The left end wall of a hinged jewellery box lid carries the pivot of the stay that stops the lid. From the seam and the outer face, it joins the front and back walls in corners 119 mm apart, each holding a 5 mm square spline, 15 tall, centred 5 mm inside both outer faces and 15.55 up. It also holds a 4 mm panel whose top is 32 up and whose edge is 4.5 mm from the outer face, and closes over a body lip 2.5 mm high that starts 4.6 mm in. The pivot stud has a knurled 4.2 mm spigot, 5.8 long, entering from inside 33.35 mm behind the wall's middle and 10 up; its 9 mm washer seats 8 mm from the outer face. In the worst case the stay pulls 123 N across the stud, 1.7 mm off that seat. Plan for 1,500 a year in rooms between 30 and 70 % humidity, with the panel's face kept from knocks.

The washer's seat fixes the wall at 8 mm. The stud's hole is 6 mm deep, so 2 mm of wood remains and nothing shows outside. At 4.1 mm it is 0.1 under the spigot, and the knurl bites.

The pull is the part's real load. Taking it as pressure varying along the spigot, the mouth of the hole sees 123 / (4.2 × 5.8) × (4 + 6 × 1.7 / 5.8) = 29 N/mm². That calls for a dense hardwood, so the wall is rosewood, and the seat still needs a pull test.

The wall is sawn from strip, routed, then mitred. It stands 35 mm high, 3 mm above the panel, to protect it. The panel groove is 4 mm deep, with 0.5 mm of room for the panel's edge. The rebate below, 4 × 3.1 mm, clears the lip by 0.6 mm, and the washer's rim lies 2.4 mm above it.

CAD program (CadQuery, mm):

```python
"""Lid left end."""

import cadquery as cq

DEPTH = 119
WALL = 8
LID_H = 35
OUTER_R, INNER_R, PANEL_SUNK = 2, 3, 3
GLUE = 0.1  # glue line
LIP_W = 3.4
LIP_H = 2.5
LIP_PLAY = 0.6
PANEL_T = 4
GROOVE_DEPTH = 4
SPLINE_T, SPLINE_H, SPLINE_IN, SLOT_R = 5, 15, 5, 1.5  # square, hidden in each mitre
GROOVE_W = PANEL_T + GLUE
REBATE_W, REBATE_H = LIP_W + LIP_PLAY, LIP_H + LIP_PLAY
SLOT_H, SLOT_W = SPLINE_H + 2 * SLOT_R, SPLINE_T + GLUE
SLOT_DEPTH = WALL - SPLINE_IN + SLOT_W / 2
PANEL_Z = LID_H - PANEL_SUNK - PANEL_T
LID_GROOVE_Z = PANEL_Z + PANEL_T - GROOVE_W / 2
LID_SPLINE_Z = (REBATE_H + PANEL_Z) / 2
SHEET = 0.8
KNUCKLE_R = 1.05
AXIS_OUT = SHEET + KNUCKLE_R
PIVOT, GUIDE = cq.Vector(0, 28, 10), cq.Vector(0, DEPTH / 2 + AXIS_OUT, -6)  # from the hinge axis
SEAT_D, SEAT_DEPTH = 4.1, 6  # for the stay's stud
LID_LEFT_HOLE = [(GUIDE.y - PIVOT.y, PIVOT.z)]


def inside(holes):
    """Places on a wall's inner face."""
    return cq.Workplane("XZ", origin=(0, WALL, 0)).pushPoints(holes)


def lid_section():
    return (
        cq.Workplane("YZ")
        .moveTo(0, 0)
        .lineTo(0, LID_H - OUTER_R)
        .tangentArcPoint((OUTER_R, OUTER_R))
        .lineTo(WALL - INNER_R, LID_H)
        .tangentArcPoint((INNER_R, -INNER_R))
        .lineTo(WALL - GROOVE_DEPTH, LID_GROOVE_Z + GROOVE_W / 2)
        .lineTo(WALL - GROOVE_DEPTH, LID_GROOVE_Z - GROOVE_W / 2)
        .lineTo(WALL, LID_GROOVE_Z - GROOVE_W / 2)
        .lineTo(WALL, REBATE_H)
        .lineTo(WALL - REBATE_W, REBATE_H)
        .lineTo(WALL - REBATE_W, 0)
        .close()
    )


length = DEPTH
spline_z = LID_SPLINE_Z
stay = LID_LEFT_HOLE

mitres = (
    cq.Workplane("XY")
    .polyline([
        (-length / 2, 0),
        (length / 2, 0),
        (length / 2 - WALL, WALL),
        (-length / 2 + WALL, WALL),
    ])
    .close()
    .extrude(LID_H)
)

slot_x = length / 2 - SPLINE_IN + SLOT_W / 2
slots = (
    inside([(side * slot_x, spline_z) for side in (-1, 1)])
    .rect(2 * SLOT_W, SLOT_H)
    .extrude(SLOT_DEPTH)
    .edges("|Y")
    .fillet(SLOT_R)
)

seats = inside(stay).circle(SEAT_D / 2).extrude(SEAT_DEPTH)

result = (
    lid_section()
    .extrude(length / 2, both=True)
    .intersect(mitres)
    .cut(slots)
    .cut(seats)
)
```
